A light rotating fork carries a model aircraft, and this member forms half of the fork's back. It joins a centre fitting to a corner fitting: both have 12.1 mm round sockets, whose floors are 193 mm apart and whose depths are 30 and 32 mm. It is bonded in, and a 3 mm cross pin locks each end 17 mm from the socket's floor. Half of a 33 N thrust reaches it through an arm 190 mm long at right angles, 172 mm beyond the centre fitting's mouth, so it is both bent and twisted; thrust along the bar may come wholly through that one arm. The yearly need is 200.

The sockets ask for a 12 mm round, which leaves 0.1 mm for the adhesive. Because the load twists as well as bends, a closed tube suits it, and drawn 6061 tube needs only sawing, facing and cross-drilling.

I take a 2 mm wall. At the centre fitting's mouth the bending stress is 16.5 N × 172 mm / 136 mm³ = 21 MPa, and the twist adds 16.5 × 190 / 272 = 12 MPa of shear. Thrust along the bar bends it more: 33 × 190 / 136 = 46 MPa. All are low; the wall is there for stiffness and to give the pins something to bear on.

The length is 193 mm, floor to floor. The two 3 mm holes lie 17 mm from the ends, well inside the sockets, so they do not weaken the free span. With both ends alike, the bar cannot be fitted the wrong way round. Chamfers of 0.3 mm help it into the adhesive.

The part in CadQuery (millimetres):

```python
"""Back bar."""

import cadquery as cq

TUBE_D, TUBE_CHAMFER = 12, 0.3
BAR_WALL = 2
FORK_HALF = 212
PIN_D = 3
BAR_PIN = 17
TEE_CORE = 20
CORNER_FLOOR = 9
BAR_L = FORK_HALF - CORNER_FLOOR - TEE_CORE / 2
BAR_TUBE = (BAR_L, BAR_WALL, PIN_D, (BAR_PIN, BAR_L - BAR_PIN))


def tube(length, wall, hole_d, holes):
    pins = (
        cq.Workplane("YZ")
        .pushPoints([(0, z) for z in holes])
        .circle(hole_d / 2)
        .extrude(TUBE_D, both=True)
    )
    return (
        cq.Workplane("XY")
        .circle(TUBE_D / 2)
        .extrude(length)
        .faces("<Z or >Z")
        .edges()
        .chamfer(TUBE_CHAMFER)
        .faces(">Z")
        .workplane()
        .hole(TUBE_D - 2 * wall)
        .cut(pins)
    )


result = tube(*BAR_TUBE)
```
